Links two gearboxes in the lifting drive of a mobile robot.
- The gearboxes' shaft ends face each other on one axis, 90 mm apart.
- A bought jaw coupling joins each end: 30 mm diameter, 50 mm long, two hubs of 18.5 mm, and 13 mm between the shafts it joins.
- Hub bores are 12 mm, for 4 x 4 x 16 mm parallel keys (DIN 6885 A).
- Torque: 4.6 N·m at most, if one side of the lift jams. Speed: 1,500 rpm, for seconds at a time, both ways.
- Dry, inside a housing.
- Two in each robot, 240 a year.

Two couplings take 13 mm each from the 90 mm gap, which leaves a shaft of 64 mm. It is turned from bright C45 bar and blackened against rust.

Each end is 11.98 mm in diameter over 19 mm, half a millimetre longer than the hub, so the hub never runs up against the shoulder. Between them the bar stays 16 mm. The keyways are closed slots 2.5 mm deep, centred 10 mm from each end, so the keys cannot slide out.

Strength is not the issue. Even on the 9.5 mm core beside the keyway, 4.6 N·m gives 27 MPa in shear. The key presses on its hub with 767 N over 1.5 x 12 mm, about 43 MPa. The couplings' bore sets the diameter, not the torque.

CAD program (build123d, mm):

```python
"""Cross shaft."""

from build123d import *

LEAD_IN = 0.5  # chamfer on bores, spigots and shaft ends
JACK_X = 250
CENTRES = 40
LINE_X = JACK_X - CENTRES
SHAFT_D, SHAFT_END, SHAFT_PLAY = 16, 12, 0.02
KEY, KEYWAY, KEY_FROM_END = (16, 4, 4), 2.5, 10  # DIN 6885 A
COUPLING_L = 50
COUPLING_WEB = 13
BOX_REACH = 60
CROSS_STUB = (COUPLING_L - COUPLING_WEB) / 2 + LEAD_IN
CROSS_L = LINE_X - 2 * BOX_REACH - 2 * COUPLING_WEB
SIDES = (-1, 1)
CUT = Mode.SUBTRACT


def rims(part, diameter, *heights):
    """The circular edges of that diameter, at those heights."""
    circles = part.edges().filter_by(GeomType.CIRCLE)
    return [e for e in circles if abs(2 * e.radius - diameter) < 1e-3 and any(abs(e.arc_center.Z - z) < 1e-3 for z in heights)]


def keyway(z, diameter=SHAFT_END):
    """A closed keyway that faces -x, in a shaft along z."""
    with BuildSketch(Plane.YZ.offset(KEYWAY - diameter / 2)) as slot:
        with Locations((0, z)):
            SlotOverall(KEY[0], KEY[1], rotation=90)
    extrude(slot.sketch, amount=-KEY[2], mode=CUT)


length = CROSS_L
stub = CROSS_STUB

with BuildPart() as shaft:
    Cylinder(SHAFT_D / 2, length - 2 * stub)
    Cylinder((SHAFT_END - SHAFT_PLAY) / 2, length)
    chamfer(rims(shaft, SHAFT_END - SHAFT_PLAY, -length / 2, length / 2), LEAD_IN)
    for s in SIDES:
        keyway(s * (length / 2 - KEY_FROM_END))

result = shaft.part
```
